- Closes the lower end of an oval air cylinder and stops its piston. Datum: cylinder axis and joint face, Z up into the cylinder, front at −Y.
- Seat: a notch 85.2 long across a 72 wide housing; the robot's plate lies at Z −7 and must not be touched.
- Cylinder: 83 × 60, with a 20° cone, 2 high, at its mouth.
- Piston: skirt 75 × 52 and 9 high with a 1 mm chamfer, stopping at Z −3.5; above the skirt the piston fills the cylinder.
- Air: 4 mm channels arrive at (37, −25) and (−37, −25), each sealed by an O-ring in the housing. The first, channel A, must feed the space under the piston; both need an M5 port on the robot side, shut by a plug 3 long.
- Threads: M5 at (±28, −30) and (±32, 30), for button-head screws (ISO 7380) with heads 2.75 high.
- Two 4 mm switches slide in from below past the front edge, at (±3, −33.8), and their 2.1 mm cables leave there.
- 8 bar pulsing, 3,370 N; 1,500 a year.

Each stroke loads and unloads this cover, so fatigue and sealing decide its shape. It is milled from 7075-T6 plate and hard-anodised.

The plate is 6.8 mm thick, which keeps it 0.2 mm off the robot's plate. An oval spigot rises 5.2 mm into the cylinder and carries an O-ring that seals on the wall, above the cone. If the joint lifts slightly, the squeeze stays the same.

The recess for the skirt leaves a 3.3 mm floor. As a clamped strip at 8 bar it sees 0.8 × 54² / (2 × 3.3²) = 107 MPa, so the corner has a 1.5 mm radius.

A 3 mm hole drilled at a slant joins the first channel to a groove in the floor, so air reaches under the seated piston. The floor is 2.6 mm there, its thinnest place, and the stress is higher: the same sum gives 173 MPa. The groove also cuts away the 1.5 mm radius where it meets the wall, and with a plain foot it would leave sharp corners there. So its foot has a 1 mm radius, from a cutter with rounded corners. Counterbores sink the screw heads, and a notch 16 mm wide and 4.3 mm deep lets the switches in and their cables out.

CAD program (CadQuery, mm):

```python
"""Base cover. Z 0 is its underside here; the joint face, the brief's datum, lies at Z 6.8."""

from math import cos, radians, sin, tan
import cadquery as cq

BODY_W = 72
NOTCH_H = 7
EDGE, TAP_LEAD = 0.3, 0.2  # chamfers of edges, and of tapped holes
BORE_L = 83
BORE_W = 60
STRAIGHT = BORE_L - BORE_W  # of the cylinder's oval, and of those that follow it
PORT_X = 37
DUCT_Y = -25
PLUG_D = 5
COVER_L, COVER_Z = 85, 0.2
COVER_T = NOTCH_H - COVER_Z
SPIGOT_H, SPIGOT_PLAY = 5.2, 0.08
COVER_GROOVE_DEPTH = 1.15
COVER_GROOVE_W = 2
COVER_GROOVE_Z = 3.2
RECESS_W, RECESS_DEPTH, RECESS_R = 54, 3.5, 1.5  # the floor flexes with each stroke, so its corner is round
AIRWAY_D, AIRWAY_Z, AIRWAY_DIP = 3, 4.9, 8  # drilled from the recess to channel A, under the spigot and clear of its far side
UNDERWAY_W, UNDERWAY_DEPTH, UNDERWAY_R = 5, 4.2, 1  # leads the air on under the closed piston; its foot is round, as it cuts away the recess's round corner
CABLE_NOTCH_W, CABLE_NOTCH_DEPTH, CABLE_NOTCH_R = 16, 4.3, 3.5
COVER_SCREWS = [(s * x, y) for x, y in ((28, -30), (32, 30)) for s in (1, -1)]  # the back pair stands wider, so the cover fits one way only
COVER_HOLE = 5.5
COVER_BORE = 10
COVER_BORE_DEPTH = 3
DRILL_POINT = tan(radians(20))  # 140 degree drills
DUCTS = [(PORT_X, DUCT_Y), (-PORT_X, DUCT_Y)]


def airway():
    """The way from the recess to channel A: the middle of the oval's end, the direction outward, and the drilled hole's mouth and depth."""
    up = cq.Vector(0, 0, 1)
    centre = cq.Vector(STRAIGHT / 2, 0, 0)
    span = cq.Vector(*DUCTS[0], 0) - centre
    out = span.normalized()
    along = out * cos(radians(AIRWAY_DIP)) - up * sin(radians(AIRWAY_DIP))
    wall = centre + out * (RECESS_W / 2) + up * AIRWAY_Z
    # The mouth's plane holds the hole's axis as its x
    mouth = cq.Plane(origin=wall - along, xDir=along, normal=out.cross(up))
    return centre, out, mouth, span.Length - RECESS_W / 2


centre, out, mouth, depth = airway()

cable_notch = (
    cq.Workplane("XY", origin=(0, -BODY_W / 2, 0))
    .rect(CABLE_NOTCH_W, 2 * CABLE_NOTCH_DEPTH)
    .extrude(COVER_T)
    .edges("|Z")
    .fillet(CABLE_NOTCH_R)
)
cover = (
    cq.Workplane("XY")
    .rect(COVER_L, BODY_W)
    .extrude(COVER_T)
    .cut(cable_notch)
    .faces(">Z")
    .edges()
    .chamfer(EDGE)
)

# Spigot with its lead-in and the O-ring's groove
spigot = (
    cq.Workplane("XY")
    .workplane(offset=COVER_T)
    .slot2D(BORE_L - 2 * SPIGOT_PLAY, BORE_W - 2 * SPIGOT_PLAY)
    .extrude(SPIGOT_H)
    .faces(">Z")
    .edges()
    .chamfer(EDGE)
)
groove = (
    cq.Workplane("XY")
    .workplane(offset=COVER_T + COVER_GROOVE_Z)
    .slot2D(BORE_L, BORE_W)
    .slot2D(BORE_L - 2 * COVER_GROOVE_DEPTH, BORE_W - 2 * COVER_GROOVE_DEPTH)
    .extrude(COVER_GROOVE_W / 2, both=True)
)
cover = cover.union(spigot).cut(groove)

# Recess for the piston's skirt, and the air's way from channel A
recess = (
    cq.Workplane("XY")
    .workplane(offset=COVER_T - RECESS_DEPTH)
    .slot2D(STRAIGHT + RECESS_W, RECESS_W)
    .extrude(RECESS_DEPTH + SPIGOT_H)
    .faces("<Z")
    .edges()
    .fillet(RECESS_R)
)
underway_middle = centre + out * ((RECESS_W - UNDERWAY_W) / 4) + cq.Vector(0, 0, COVER_T - UNDERWAY_DEPTH)
underway = (  # rounded before it is cut, as it is shallower in the floor than its radius
    cq.Workplane(cq.Plane(origin=underway_middle, xDir=out, normal=(0, 0, 1)))
    .slot2D((RECESS_W - UNDERWAY_W) / 2 + UNDERWAY_W, UNDERWAY_W)
    .extrude(UNDERWAY_DEPTH)
    .faces("<Z")
    .edges()
    .fillet(UNDERWAY_R)
)
drilling = (
    cq.Workplane(mouth)
    .polyline([
        (0, 0),
        (0, AIRWAY_D / 2),
        (depth, AIRWAY_D / 2),
        (depth + DRILL_POINT * AIRWAY_D / 2, 0),
    ])
    .close()
    .revolve(360, (0, 0, 0), (1, 0, 0))
)
cover = cover.cut(recess).cut(underway).cut(drilling)

# Screw holes; at the back their counterbores run out of the edge as notches
underside = cq.Workplane(cq.Plane(origin=(0, 0, 0), xDir=(-1, 0, 0), normal=(0, 0, -1)))
notches = (
    cq.Workplane("XY")
    .pushPoints([(x, y) for x, y in COVER_SCREWS if y > 0])
    .box(COVER_BORE, COVER_BORE, COVER_BORE_DEPTH, centered=(True, False, False))
)
cover = (
    cover.copyWorkplane(underside)
    .pushPoints(COVER_SCREWS)
    .cboreHole(COVER_HOLE, COVER_BORE, COVER_BORE_DEPTH)
    .cut(notches)
)
cover = (
    cover.copyWorkplane(underside)
    .pushPoints(DUCTS)
    .cskHole(PLUG_D, PLUG_D + 2 * TAP_LEAD, 90)  # hose-free ports
)

result = cover
```
